- Covers the encoder at a servo motor's rear end and carries its cable socket on top.
- Datum: the rear bracket's face and the shaft axis; z rearward, y up.
- Bracket: M2.5 threads at (±17, ±10.4); locating ring 33.2 mm across, 2 high; a loose gasket, 1.0 mm high, to be squeezed to 0.8.
- M3 heads at (−16.26, 16.26) and (16.26, −16.26), up to z 1.9, hold the motor together. Nobody should turn them with the cover on.
- Inside: a board 31 mm across at z 13 to 14, and wires up to z 22.8.
- Socket: seat at y 21; neck 5.3 × 7.1 mm at x 2, z 12.7; four M2 screws 5.3 mm to either side of it in x and 5.9 in z.
- Room: 20 mm to each side, z up to 38.5.
- IP65, bracket about 110 °C.
- Volume: 100,000 a year.

The cover is a deep cup with a window in its side. It is moulded in PBT-GF30 along the shaft, and one slide forms the flat top with the window and the insert holes. Walls are about 2.5 mm thick, and the end stands at z 25.9, clear of the wires.

Four feet, 4.4 mm across, reach down to the bracket and hold the rim at 0.8 mm, so the screws can't crush the gasket. The bosses round the screws come within 0.1 mm of the locating ring and centre the cover.

The roof is too thin for the socket's screws: their brass inserts need holes 3.9 mm deep. Two ribs under the roof, 4.6 mm wide, give that depth.

Two corners stand out behind the M3 heads, from z 4.4 to 7.1. They leave the heads free but keep a driver off them until the cover is removed.

The part in build123d (millimetres):

```python
"""Encoder cover. Here z counts from the motor's mounting face, so the rear bracket's face, the brief's datum, lies at 56.5."""

import functools
import math
from build123d import *

FLANGE = 40
TIE_ANGLE = 135
ROOT_R = 0.6
CAST_DRAFT, CORE_DRAFT, MOULD_DRAFT = 2, 5, 0.6
M2, M2_5, M3 = 2, 2.5, 3
CLEAR = {M2: 2.4, M2_5: 2.7, M3: 3.4}
INSERT_D = 3
INSERT_L = 3
INSERT_ROOM = 0.9
BRACKET_END, COVER_END = 56.5, 82.4
BLOCK_W, BLOCK_TOP, ARC_R = 26, 21, 19.9
SIDE_H, SIDE_STEP, BOSS_X, BOSS_Y = 8.1, 0.8, 19.4, (12.8, 13.4)
TIE_LUG = 19.3
TIE_LUG_R = 3
COVER_SCREW_X, COVER_SCREW_Y, COVER_SEAT_Z, RECESS_R = 17, 10.4, 79.4, 2.7
GUARD_Z, GUARD_T, GUARD_OUT, GUARD_R, GUARD_POCKET, GUARD_RIM = 60.9, 2.7, (19.25, 20.3), 1.8, 1, 1
GASKET_GAP = 0.8
COVER_WALL, COVER_BOSS_R, FOOT_R, COVER_PINS_MEET = 2.6, 3.25, 2.2, 70
RIB_W, RIB_Y, RIB_Z = 4.6, 16, 59
WINDOW_W, WINDOW_L = 5.6, 7.4
SIGNAL_X, SIGNAL_Z = 2, 69.2  # middle of the cable socket; off centre, so that its cable passes the motor's power plug, further forward
SIGNAL_SCREW_PITCH = (10.6, 11.8)
COVER_Z = BRACKET_END + GASKET_GAP
COVER_SCREWS = [(sx * COVER_SCREW_X, sy * COVER_SCREW_Y) for sx, sy in ((-1, 1), (-1, -1), (1, -1), (1, 1))]
SIGNAL_SCREWS = [(SIGNAL_X + sx * SIGNAL_SCREW_PITCH[0] / 2, SIGNAL_Z + sz * SIGNAL_SCREW_PITCH[1] / 2) for sx in (-1, 1) for sz in (-1, 1)]
BASE = (Align.CENTER, Align.CENTER, Align.MIN)


def across(z):
    """The plane square to the shaft at z."""
    return Plane.XY.offset(z)


def deck(y, x=0, z=0):
    """The level plane at height y, facing up; its own x is the motor's X, its own y the motor's -Z."""
    return Plane((x, y, z), x_dir=(1, 0, 0), z_dir=(0, 1, 0))


def drafted(outline, z_from, z_to, angle, tip_r=0):
    """The outline at z_from, drawn out to z_to and narrowing by the draft angle; tip_r rounds its far end."""
    with BuildPart() as p:
        extrude(across(z_from) * outline, z_to - z_from, dir=(0, 0, 1))
        draft(p.faces() - p.faces().filter_by(Plane.XY), across(z_from), angle if z_to > z_from else -angle)
        if tip_r:
            fillet(p.faces().sort_by(Axis.Z)[-(z_to > z_from)].edges(), tip_r)
    return p.part


def near(vertices, points):
    return [v for v in vertices if any(math.dist((v.X, v.Y), p) < 0.05 for p in points)]


def disc(d, at=(0, 0)):
    with BuildSketch() as s:
        with Locations(at):
            Circle(d / 2)
    return s.sketch


def rear_outline(top=BLOCK_TOP, lugs=False):
    """Four blocks with arcs between them; the side blocks carry the cover screws. The lugs are the bracket's, and the cover goes without."""
    step = [(FLANGE / 2, SIDE_H), (BOSS_X, SIDE_H + SIDE_STEP)]
    side = [(BOSS_X, -BOSS_Y[0]), *[(x, -y) for x, y in reversed(step)], *step, (BOSS_X, BOSS_Y[1])]
    with BuildSketch() as s:
        Circle(ARC_R)
        Rectangle(2 * TIE_LUG, 2 * TIE_LUG, mode=Mode.INTERSECT)
        Polygon(*side, *[(-x, -y) for x, y in side], align=None)
        with Locations((0, (top - FLANGE / 2) / 2)):
            RectangleRounded(BLOCK_W, top + FLANGE / 2, 1)
        fillet(near(s.vertices(), [(-BOSS_X, BOSS_Y[0]), (BOSS_X, -BOSS_Y[0])]), BOSS_X - COVER_SCREW_X)
        fillet(near(s.vertices(), [(BOSS_X, BOSS_Y[1]), (-BOSS_X, -BOSS_Y[1])]), 0.8)
        if lugs:
            with PolarLocations(TIE_LUG / math.sqrt(2), 2, TIE_ANGLE, rotate=False):
                RectangleRounded(TIE_LUG, TIE_LUG, TIE_LUG_R)
    return s.sketch


def guard_outline(hand, inset=0):
    """A corner behind a tie screw."""
    size = (GUARD_OUT[0] - COVER_SCREW_Y, GUARD_OUT[1] - (hand < 0) * (BLOCK_TOP - FLANGE / 2) - COVER_SCREW_Y)
    with BuildSketch() as s:
        with Locations((-hand * (COVER_SCREW_Y + size[0] / 2), hand * (COVER_SCREW_Y + size[1] / 2))):
            RectangleRounded(size[0] - 2 * inset, size[1] - 2 * inset, GUARD_R - inset)
    return s.sketch


def screw_recesses(grow=0):
    side = 4 * RECESS_R
    with BuildSketch() as s:
        with GridLocations(2 * (COVER_SCREW_X - RECESS_R) + side, 2 * (COVER_SCREW_Y - RECESS_R) + side, 2, 2):
            RectangleRounded(side + 2 * grow, side + 2 * grow, RECESS_R + grow)
    return s.sketch.faces()


@functools.cache
def cover_room(grow=0):
    """The hollow of the cover."""
    wall = COVER_WALL - grow
    with BuildSketch() as s:
        Circle(FLANGE / 2 - wall)
        with Locations((0, (BLOCK_TOP - FLANGE / 2) / 2)):
            RectangleRounded(BLOCK_W - 2 * wall, BLOCK_TOP + FLANGE / 2 - 2 * wall + 0.3, 1)
        with Locations(COVER_SCREWS):
            Circle(COVER_BOSS_R - grow, mode=Mode.SUBTRACT)
        fillet([v for v in s.vertices() if abs(v.Y) < FLANGE / 2 - wall - 1.5], 1)
    with BuildPart() as p:
        add(drafted(s.sketch, COVER_Z, COVER_END - wall, MOULD_DRAFT, ROOT_R))
        add([drafted(f, COVER_END, COVER_SEAT_Z - 0.7 * wall, CAST_DRAFT) for f in screw_recesses(0.7 * wall)], mode=Mode.SUBTRACT)
    return p.part


def cover_rib(x):
    """Carries two inserts for the encoder plug."""
    with BuildSketch() as s:
        with Locations((x, RIB_Y)):
            RectangleRounded(RIB_W, BLOCK_TOP - RIB_Y - 0.5, 1, align=(Align.CENTER, Align.MIN))
    return drafted(s.sketch, COVER_END - 1, RIB_Z, MOULD_DRAFT)


def cover_window():
    with BuildPart() as p:
        with BuildSketch():
            RectangleRounded(WINDOW_W, WINDOW_L, 0.6)
        extrude(amount=-COVER_WALL - 0.4)
    return p.part


def guard_pocket(hand):
    return drafted(guard_outline(hand, GUARD_RIM), GUARD_Z, GUARD_Z + GUARD_POCKET, CORE_DRAFT)


with BuildPart() as p:
    add([drafted(rear_outline(BLOCK_TOP + 0.5), GUARD_Z, end, MOULD_DRAFT) for end in (COVER_Z, COVER_END)])
    split(bisect_by=deck(BLOCK_TOP), keep=Keep.BOTTOM)
    # guards that keep a driver off the tie screws, hollow toward their heads
    for hand in (1, -1):
        add(drafted(guard_outline(hand), GUARD_Z, GUARD_Z + GUARD_T, CAST_DRAFT) - guard_pocket(hand))
    add([drafted(f, COVER_END, COVER_SEAT_Z, CAST_DRAFT) for f in screw_recesses(0.1)], mode=Mode.SUBTRACT)
    add(cover_room(), mode=Mode.SUBTRACT)
    add([cover_rib(SIGNAL_X + side * SIGNAL_SCREW_PITCH[0] / 2) for side in (-1, 1)])
    # feet that stand on the bracket and limit the gasket's squeeze
    with Locations([(x, y, BRACKET_END) for x, y in COVER_SCREWS]):
        Cylinder(FOOT_R, GASKET_GAP, align=BASE)
    add([drafted(disc(CLEAR[M2_5], at), COVER_PINS_MEET, end, -MOULD_DRAFT) for at in COVER_SCREWS for end in (BRACKET_END, COVER_SEAT_Z)], mode=Mode.SUBTRACT)
    # window for the socket, and holes for the inserts
    add(deck(BLOCK_TOP, SIGNAL_X, SIGNAL_Z) * cover_window(), mode=Mode.SUBTRACT)
    with Locations([deck(BLOCK_TOP, x, z) for x, z in SIGNAL_SCREWS]):
        Hole(INSERT_D / 2, INSERT_L + INSERT_ROOM)

result = p.part
```
